This is the pressure housing of a pneumatic lever clamp, bolted to a fixture plate among coolant and chips; 2,000 are needed a year. Measured up from its lower face, a 63 mm piston, 15 mm long, runs between stops at 13 and 64 mm, and the upper face lies at 77 mm. Two covers with 64.8 mm flanges, 2 mm thick, close the ends with their outer faces 5 mm inside the body, and must come out with hand tools. Air reaches 1.0 MPa, with proof at 1.5 MPa. Four M8 screws enter from below on a 60 mm square; two more enter from above at the rear corners of the same square and share a 5.4 kN upward pull. Two R1/4 male fittings enter at the front, and 4 mm reed switches must slide in alongside. Width may not pass 85 mm.

The section is constant and the yearly need is 154 m of it, so I extrude 6063-T6 and machine only ends, bore and ports. The profile is a 75 mm square with a front rib 9.5 mm high, because 6 mm of wall can't hold a 9.7 mm port thread. Grooves beside the rib narrow from 4.2 to 3.5 mm and so hold the switches. Behind the side and back switch grooves, the bore's wall is 3.4 mm thick: 1.5 MPa × 31.5/3.4 = 14 MPa.

Each end has a 65 mm seat, 7 mm deep, with a circlip groove that leaves a 2.35 mm lip and, where the side and back switch grooves pass it, only 0.9 mm of wall. The 6.8 mm corner holes run right through. Each end opens into an 11 mm counterbore 8.5 mm deep, and the M8 thread starts only below it and runs to 23.5 mm deep: a screw that reaches 20.5 mm into the body has 12 mm of thread. The bore's mouths taper at 30° to lead the seals in. A dimple 0.6 mm deep sets the upper feed hole's edge back from the piston seal as it passes.

The part in CadQuery (millimetres):

```python
"""Body 63."""

from math import radians, tan
import cadquery as cq

bore = 63
# Body
square = 75
over_rib = 84.5
height = 77
bevel = 3
rib_face = 20
switch_x = 13.4  # middle of the floor of the slanted switch groove
switch_y = 33.3
switch_angle = 27
# Mounting holes, alike at both ends
pitch = 60
mount_m = 8
mount_depth = 23.5
through_d = 6.8
cbore_d = 11
cbore_depth = 8.5
# Ports, each from its own end face
port_low = 12
port_high = 10
feed_d = 3  # drilling from the port's floor into the bore
feed_low_shift = 0  # off centre, to pass the cover's O-ring
feed_high_shift = 2.5
# Covers
recess = 5
flange = 2

RIB_FLANK, PROFILE_RADIUS = 30, 0.4
SWITCH_WIDTH, SWITCH_DEPTH, SWITCH_MOUTH, SWITCH_TAPER = 4.2, 3.2, 3.5, 0.7  # for a 4 mm reed switch
RAIL_DEPTH, RAIL_LIP, RAIL_RIB, RAIL_MOUTH, RAIL_WIDTH = 2.6, 1.2, 2.2, 15, 18
SEAT_STEP = 1  # the covers' seats are this much larger than the bore, a side
LEAD = 0.3
BORE_LEADS, SEAL_LEAD_ANGLE = (0.4, 0.6), 30  # lower and upper mouth, each wider than the free seals that enter there
RELIEF_BALL, RELIEF_DEPTH = 8, 0.6  # dimple that keeps the upper feed hole's edge off the piston seal as it goes in

# Rp1/4
port_d, port_drill, port_thread, port_depth = 13.157, 11.5, 9.7, 11.8
# DIN 472
groove_d, groove_width = 68, 2.65

half = square / 2
rib_y = half - over_rib
port_z = (port_low, height - port_high)
feed_z = (port_z[0] + feed_low_shift, port_z[1] - feed_high_shift)
relief_y = (RELIEF_BALL - bore) / 2 - RELIEF_DEPTH
seat_d, seat_depth = bore + 2 * SEAT_STEP, recess + flange


def ramp(lead):
    """The length of a lead-in for a seal."""
    return lead / tan(radians(SEAL_LEAD_ANGLE))


def rail(depth, width):
    """Bars along three sides of the body, standing on the floors of the rail grooves."""
    return (
        cq.Workplane("XY")
        .polarArray(half - RAIL_DEPTH + depth / 2, 0, 180, 3)
        .rect(depth, width)
        .extrude(height)
    )


def body_profile():
    """The extrusion: a bevelled square, the port rib and eight switch grooves."""
    rib_root = rib_face / 2 + (over_rib - square) * tan(radians(RIB_FLANK))
    groove_side = [(SWITCH_MOUTH / 2, -half), (SWITCH_MOUTH / 2, -SWITCH_DEPTH - SWITCH_TAPER),
                   (SWITCH_WIDTH / 2, -SWITCH_DEPTH), (SWITCH_WIDTH / 2, 0)]
    rib = (
        cq.Workplane("XY")
        .polyline([(-rib_root, -half), (-rib_face / 2, rib_y), (rib_face / 2, rib_y), (rib_root, -half)])
        .close()
        .extrude(height)
    )
    groove = (
        cq.Workplane("XY")
        .polyline(groove_side + [(-x, y) for x, y in reversed(groove_side)])
        .close()
        .extrude(height)
    )
    profile = cq.Workplane("XY").rect(square, square).extrude(height).edges("|Z").chamfer(bevel).union(rib)
    for side in (-1, 1):
        profile = profile.cut(
            groove.rotate((0, 0, 0), (0, 0, 1), side * switch_angle).translate((side * switch_x, -switch_y, 0))
        )
    return (
        profile
        .cut(rail(RAIL_DEPTH, RAIL_MOUTH))
        .cut(rail(RAIL_DEPTH - RAIL_LIP, RAIL_WIDTH))
        .union(rail(RAIL_DEPTH, RAIL_RIB))
        .edges("|Z")
        .fillet(PROFILE_RADIUS)
    )


def bore_mouth(lead):
    """Radius and depth along one end of the bore, from the end face inwards."""
    return [
        (seat_d / 2 + LEAD, 0),
        (seat_d / 2, LEAD),
        # groove to DIN 472, under the short lip of a compact cylinder: 45 MPa at most in the proof test
        (seat_d / 2, recess - groove_width),
        (groove_d / 2, recess - groove_width),
        (groove_d / 2, recess),
        (seat_d / 2, recess),
        (seat_d / 2, seat_depth),
        (bore / 2 + lead, seat_depth),
        (bore / 2, seat_depth + ramp(lead)),
    ]


def make_body():
    lower = bore_mouth(BORE_LEADS[0])
    upper = [(r, height - z) for r, z in reversed(bore_mouth(BORE_LEADS[1]))]
    cylinder_bore = (
        cq.Workplane("XZ")
        .polyline([(0, 0)] + lower + upper + [(0, height)])
        .close()
        .revolve(360, (0, 0), (0, 1))
    )
    body = body_profile().cut(cylinder_bore)

    # Mounting holes
    body = (
        body.faces(">Z").workplane(origin=(0, 0, height))
        .rarray(pitch, pitch, 2, 2)
        .hole(through_d)
    )
    for end, z in (("<Z", 0), (">Z", height)):  # the lower end is like the upper
        body = (
            body.faces(end).workplane(origin=(0, 0, z))
            .rarray(pitch, pitch, 2, 2)
            .cboreHole(mount_m, cbore_d, cbore_depth, mount_depth)
        )
    body = (
        body.faces("<Z or >Z")
        .edges("%CIRCLE")
        .filter(lambda e: abs(2 * e.radius() - cbore_d) < 0.001)
        .chamfer(LEAD)
    )

    # Ports
    rib_plane = cq.Workplane("XZ", origin=(0, rib_y, 0))
    body = (
        body.copyWorkplane(rib_plane)
        .pushPoints([(0, z) for z in port_z])
        .cboreHole(port_drill, port_d, port_thread, port_depth)
    )
    body = (
        body.copyWorkplane(rib_plane)
        .pushPoints([(0, z) for z in feed_z])
        .hole(feed_d, -rib_y)
    )
    return body.cut(cq.Workplane("XY", origin=(0, relief_y, feed_z[1])).sphere(RELIEF_BALL / 2))


result = make_body()
```
